Forearm of a 5 kg robot; 1,000 yearly, dust and splashes. Millimetres from the wrist centre: x forward, y along the wrist axis.

- Roll drive: output Ø62, face x −325, eight M4 on Ø46, driven from the front. Its fixed case, up to Ø95, reaches x −331. A cable tube's Ø38 head stands 3 proud of the output. So does a Ø3 pin, by 4, at y 21.2, z 8.8; it clocks the forearm. The case is bolted to the elbow's fixed Ø110 face at x −344.
- Wrist: 112 wide, sweeps radius 75.
- Wrist reducer at y −64: body Ø62, eight M3 on Ø68. Axle at y 64: pilot Ø44, four M4 on Ø55.
- Motor: 40 square, 108 long, across at x −159; plate at y −64, M4 at 76 × 50.
- Two Ø6.5 leads run from the tube to the far side. Clips there: M5 at x −184, z ±31; M4 at x −100, z −13.
- Side covers, y ±80: M4 at x 42.5, z 0, and x −88 and −237.5, z ±42.5.
- Front lid, x −88: M3 at 72 × 68.
- Bending: 150 N m.

A hollow neck that opens into a fork suits an A356 gravity die casting round one sand core. It is heat treated to T6, then the hub, bays and fork are milled.

- **Neck:** Ø90 outside and Ø80 inside. The section modulus is 26,900 mm³, so 150 N m gives 5.6 MPa. The open bore carries the leads.
- **Fork:** the cheeks stand 114 mm apart, 1 mm clear of the wrist each side. The floor at x −88 leaves room for the lid and the wrist's 75 mm sweep.
- **Access:** a Ø68 opening in that floor lets a long driver reach the eight hub screws.
- **Bays:** each cheek has a 7 mm floor inside a raised rim that takes the cover. The motor lies across the arm through a 48 mm high window. The far window runs back to x −224, so the leads can come up beside the motor.
- **Hub:** a Ø98 recess clears the fixed reducer case.

CAD program (CadQuery, mm):

```python
"""Forearm."""

import math
import cadquery as cq

FOREARM_LENGTH = 425
DRAFT, STOCK = 1, 3  # castings: degrees from the parting, and metal on faces that are machined
LEAD_IN = 0.5
GAP = 1
CAST_EDGE = 0.5
MARK_WIDTH, MARK_DEPTH, MARK_LENGTH = 2, 1, 8  # witness marks
PIN_PLAY, PIN_TRAVEL = 0.03, 1  # of a clocking pin in its slot, across and along
PITCH = {3: 0.5, 4: 0.7, 5: 0.8}
CLEARANCE = {4: 4.5}
WAYS = {"+X": ((1, 0, 0), (0, 1, 0)), "-X": ((-1, 0, 0), (0, -1, 0)), "+Y": ((0, 1, 0), (-1, 0, 0)),
        "-Y": ((0, -1, 0), (1, 0, 0))}


def facing(way, x=0, y=0, z=0):
    """The plane of a face that looks that way, upright as seen from outside."""
    normal, x_dir = WAYS[way]
    return cq.Plane((x, y, z), x_dir, normal)


def polar(radius, angle):
    return radius * math.cos(math.radians(angle)), radius * math.sin(math.radians(angle))


def ring(pcd, count, start=0):
    return [polar(pcd / 2, start + 360 * k / count) for k in range(count)]


def corners(width, height):
    return [(u * width / 2, v * height / 2) for u, v in ((1, 1), (-1, 1), (-1, -1), (1, -1))]


def polygon(points):
    """A sketch through (u, v) or (u, v, corner radius) points."""
    sketch = cq.Sketch().polygon([p[:2] for p in [*points, points[0]]])
    for u, v, radius in (p for p in points if len(p) == 3):
        sketch = sketch.reset().vertices(cq.selectors.NearestToPointSelector((u, v, 0))).fillet(radius)
    return sketch.reset()


def panel(u0, u1, v0, v1, radius=0):
    return polygon([(u, v, radius) if radius else (u, v) for u, v in ((u0, v0), (u1, v0), (u1, v1), (u0, v1))])


def turn(profile, plane):
    """Revolves (radius, height) points about the plane's normal."""
    section = cq.Plane(plane.origin, plane.xDir, plane.yDir * -1)
    return cq.Workplane(section).placeSketch(polygon(profile)).revolve(360, (0, 0), (0, 1))


def holes(face, spots, d, depth):
    """Like holes in one face."""
    return cq.Workplane(face).pushPoints(spots).circle(d / 2).extrude(-depth)


def threads(face, spots, d, depth):
    """Tapped holes, with the thread's diameter and length."""
    return holes(face, spots, d, depth).union(holes(face, spots, d - PITCH[d], depth + 2.5 * PITCH[d]))


def seat(face, faced, steps=()):
    """Round steps sunk in a face: (diameter, depth from the face, has a lead-in). The face is cleaned up to the diameter 'faced'."""
    profile, floor = [(0, 2 * STOCK), (faced / 2, 2 * STOCK), (faced / 2, 0)], 0
    for d, depth, lead in steps:
        profile += [(d / 2 + LEAD_IN, floor), (d / 2, floor - LEAD_IN)] if lead else [(d / 2, floor)]
        floor = -depth
        profile.append((d / 2, floor))
    return turn([*profile, (0, floor)], face)


def mark(face):
    """A witness mark: a groove along the face's x."""
    return (cq.Workplane(face).workplane(offset=-MARK_DEPTH)
            .slot2D(MARK_LENGTH + MARK_WIDTH, MARK_WIDTH).extrude(3 * MARK_DEPTH))


# strain wave reducer, size 20 with hollow input
REDUCER_4_OD, REDUCER_4_HEIGHT, REDUCER_4_OUTPUT = 95, 19, 62
REDUCER_4_OUT_PCD, REDUCER_4_OUT_COUNT = 46, 8
REDUCER_4_DOWEL = 3  # clocks the next link, between the first two screws
# strain wave reducer, flat unit 17 with input shaft
REDUCER_5_OD, REDUCER_5_BODY = 76, 62
REDUCER_5_SPOTS = ring(68, 8, 180 / 8)

NECK_D, J4_SEAT_X = 110, 81
J5_CENTRES = 159
J4_TUBE_HEAD = (37.9, 3)
J4_TUBE_RECESS = 38  # in the forearm, for the tube's head and the O-ring on its rim
HUB_X = J4_SEAT_X + GAP - FOREARM_LENGTH
J4_OUTPUT_X = HUB_X - GAP + REDUCER_4_HEIGHT
HUB_WALL, HUB_END, WAIST_X, WAIST_D, NECK_BORE = 10, -294, -281, 90, 80
FORK_REAR, FORK_FLOOR, FORK_WIDTH, FORK_GAP, FORK_HEIGHT, FORK_WALL, FORK_CORNER = -244, -88, 160, 114, 98, 7, 10.5
NECK_BLEND = 10
CHEEK_RIM, BAY_CORNER, FORK_SKIN = 10.5, 8.5, 5  # the skin is the top, bottom and end walls
BAY_Y = FORK_GAP / 2 + FORK_WALL  # floor of the belt and cable bays
BAY_WINDOW, FAR_WINDOW_REAR = (64, 48), -224  # round the J5 motor; on the far side it runs back to let the leads up into the bay
FORK_OPENING = 68
LID_SPOTS = corners(72, 68)
LID_BOSS = (12, 10)
FORK_PAD = (-222, -186, -26, 14, 1.5)  # x, y and height of the pad on top
SCREW_INSET = 6.5
SCREW_Z = FORK_HEIGHT / 2 - SCREW_INSET
SIDE_SPOTS = [(SCREW_Z, 0), (FORK_FLOOR, SCREW_Z), (FORK_FLOOR, -SCREW_Z), (FORK_REAR + SCREW_INSET, SCREW_Z), (FORK_REAR + SCREW_INSET, -SCREW_Z)]
J5_PLATE_SPOTS = corners(76, 50)
BAY_CLIP_X, BAY_CLIP_REACH = -100, 13
WRIST_CLIP_X = -184
WRIST_CLIP_Z = 31
STUB_FLANGE = (66, 4)
STUB_PILOT = 44
STUB_SPOTS = ring(55, 4, 45)


def cheek(y0, y1, inset=0, corner=0, rear=FORK_REAR):
    """A cheek of the fork from y0 to y1, J5 at the origin."""
    r = FORK_HEIGHT / 2 - inset
    body = (cq.Workplane("XZ", origin=(0, y0, 0))
            .moveTo(0, r).lineTo(rear + inset, r).lineTo(rear + inset, -r).lineTo(0, -r)
            .threePointArc((r, 0), (0, r)).close()
            .extrude(y0 - y1))
    return body.edges("|Y and <X").fillet(corner) if corner else body


def fork_gap(stock=0):
    half, floor = FORK_GAP / 2 - stock, FORK_FLOOR + stock
    return polygon([(floor, half, FORK_CORNER), (floor, -half, FORK_CORNER), (FORK_HEIGHT, -half), (FORK_HEIGHT, half)])


def forearm_skin():
    side, hub, waist = FORK_WIDTH / 2 + STOCK, NECK_D / 2, WAIST_D / 2
    skin = (cq.Workplane("XY")
            .placeSketch(panel(FORK_REAR - 0.9, FORK_HEIGHT, -side, side))
            .extrude(FORK_HEIGHT / 2 + 1, both=True, taper=DRAFT)
            .faces(">Z or <Z").edges("<X").chamfer(1 + CAST_EDGE))
    skin = skin.union(turn(
        [(0, FORK_REAR - 2 * NECK_BLEND), (waist - 0.1, FORK_REAR - 2 * NECK_BLEND), (waist - 0.1, FORK_REAR + 0.1, NECK_BLEND), (waist + NECK_BLEND + 1, FORK_REAR + 0.1),
         (waist + NECK_BLEND + 1, FORK_REAR + 1), (0, FORK_REAR + 1)], facing("+X")))
    skin = skin.intersect(cheek(-FORK_WIDTH, FORK_WIDTH, rear=WAIST_X))
    skin = skin.cut(cq.Workplane("XY").placeSketch(fork_gap(STOCK)).extrude(FORK_HEIGHT, both=True, taper=-DRAFT))

    nose, gap, bevel = FORK_HEIGHT / 2, FORK_GAP / 2 + CAST_EDGE, 2 * STOCK
    for y in (-1, 1):  # the noses' inner edges are chamfered in the die, through the stock
        edge = [(nose + 1, y * (gap + 1)), (nose + 1, y * (gap - bevel)), (nose - bevel, y * (gap - bevel))]
        skin = skin.cut(cq.Workplane("ZY").polyline(edge).close().revolve(180, (0, 0), (0, 1)))

    skin = skin.union(turn(
        [(0, HUB_X - STOCK - 1), (hub, HUB_X - STOCK + 0.5), (hub, HUB_END, 16), (waist, WAIST_X, 8), (waist, FORK_REAR + 0.5), (0, FORK_REAR + 0.5)], facing("+X")))
    pad = (cq.Workplane("XY", origin=(0, 0, FORK_HEIGHT / 2))
           .placeSketch(panel(*FORK_PAD[:4], 6)).extrude(FORK_PAD[4], taper=30))
    return skin.union(pad)


def forearm_room():
    half, bore, wall = FORK_HEIGHT / 2 - FORK_SKIN, NECK_BORE / 2, J4_OUTPUT_X + HUB_WALL + 2
    room = (cq.Workplane("XZ", origin=(0, FORK_GAP / 2, 0))
            .placeSketch(panel(FORK_REAR + FORK_WALL + 1, FORK_FLOOR - FORK_SKIN, -half, half, 5))
            .extrude(FORK_GAP))
    room = room.cut(holes(facing("+X", FORK_FLOOR), LID_SPOTS, *LID_BOSS))
    room = room.union(turn(
        [(0, HUB_X - 25), (REDUCER_4_OD / 2 - 2, HUB_X - 25), (REDUCER_4_OD / 2 - 2, HUB_X + 10), (28, HUB_X + 10), (28, J4_OUTPUT_X - STOCK), (14, J4_OUTPUT_X - STOCK), (14, wall),
         (bore + 9, wall, 5), (bore + 9, HUB_END - 6, 8), (bore, WAIST_X - 6, 8), (bore, FORK_REAR + 20), (FORK_OPENING / 2, FORK_REAR + 20), (FORK_OPENING / 2, FORK_FLOOR + 20), (0, FORK_FLOOR + 20)], facing("+X")))
    length, height = BAY_WINDOW
    for side, start in ((1, FAR_WINDOW_REAR), (-1, -length / 2 - J5_CENTRES)):
        window = (cq.Workplane("XZ")
                  .placeSketch(panel(start, length / 2 - J5_CENTRES, -height / 2, height / 2, 6))
                  .extrude(-side * (BAY_Y + 5)))
        room = room.union(window)
        room = room.union(cheek(side * (BAY_Y + 2), side * (BAY_Y + 37), CHEEK_RIM + 2, BAY_CORNER))
    return room


forearm = forearm_skin().cut(forearm_room())
forearm = forearm.cut(cq.Workplane("XY").placeSketch(fork_gap()).extrude(FORK_HEIGHT, both=True))
forearm = forearm.intersect(cq.Workplane("XY").box(1000, FORK_WIDTH, 1000))
for side in (-1, 1):
    forearm = forearm.cut(cheek(side * BAY_Y, side * (BAY_Y + 20), CHEEK_RIM, BAY_CORNER))

# hub
output_face = facing("-X", J4_OUTPUT_X)
output_depth = J4_OUTPUT_X - HUB_X
forearm = forearm.cut(seat(facing("-X", HUB_X), NECK_D + 4, (
    (REDUCER_4_OD + 3, 13, False), (REDUCER_4_OUTPUT, output_depth, True),
    (J4_TUBE_RECESS, output_depth + J4_TUBE_HEAD[1], False), (34, 32, False))))
forearm = forearm.cut(seat(facing("+X", J4_OUTPUT_X + HUB_WALL), 55))
forearm = forearm.cut(holes(output_face, ring(REDUCER_4_OUT_PCD, REDUCER_4_OUT_COUNT), CLEARANCE[4], HUB_WALL))

# the radial slot for the reducer's pin; the output's pilot centres the link
dowel_angle = 180 - 180 / REDUCER_4_OUT_COUNT
forearm = forearm.cut(
    cq.Workplane(output_face)
    .pushPoints([polar(REDUCER_4_OUT_PCD / 2, dowel_angle)])
    .slot2D(REDUCER_4_DOWEL + PIN_TRAVEL, REDUCER_4_DOWEL + PIN_PLAY, dowel_angle)
    .extrude(-(REDUCER_4_DOWEL + 2)))

# J5's reducer and motor plate on the near side, the stub on the far side
forearm = forearm.cut(seat(facing("-Y", y=-BAY_Y), REDUCER_5_OD, ((REDUCER_5_BODY, FORK_WALL + 1, True),)))
forearm = forearm.cut(threads(facing("-Y", y=-BAY_Y), REDUCER_5_SPOTS, 3, FORK_WALL + 1))
forearm = forearm.cut(threads(facing("-Y", -J5_CENTRES, -BAY_Y), J5_PLATE_SPOTS, 4, FORK_WALL + 1))
forearm = forearm.cut(seat(facing("+Y", y=BAY_Y), STUB_FLANGE[0], ((STUB_PILOT, FORK_WALL + 1, True),)))
forearm = forearm.cut(threads(facing("+Y", y=BAY_Y), STUB_SPOTS, 4, FORK_WALL + 1))

# cable clips
forearm = forearm.cut(threads(facing("+Y", BAY_CLIP_X, BAY_Y, -BAY_CLIP_REACH), [(0, 0)], 4, FORK_WALL + 1))
forearm = forearm.cut(threads(facing("+Y", WRIST_CLIP_X, BAY_Y), [(0, WRIST_CLIP_Z), (0, -WRIST_CLIP_Z)], 5, FORK_WALL + 1))

# covers and lid
forearm = forearm.cut(threads(facing("-Y", y=-FORK_WIDTH / 2), SIDE_SPOTS, 4, 9))
forearm = forearm.cut(threads(cq.Plane((0, FORK_WIDTH / 2, 0), (1, 0, 0), (0, 1, 0)), SIDE_SPOTS, 4, 9))
forearm = forearm.cut(threads(facing("+X", FORK_FLOOR), LID_SPOTS, 3, 6))

forearm = forearm.cut(mark(facing("-Y", HUB_X + MARK_LENGTH / 2, -NECK_D / 2)))
# shows the wrist's zero, with a like mark on the wrist
forearm = forearm.cut(mark(cq.Plane((0, -(FORK_GAP + MARK_LENGTH) / 2, FORK_HEIGHT / 2), (0, 1, 0), (0, 0, 1))))

result = forearm
```
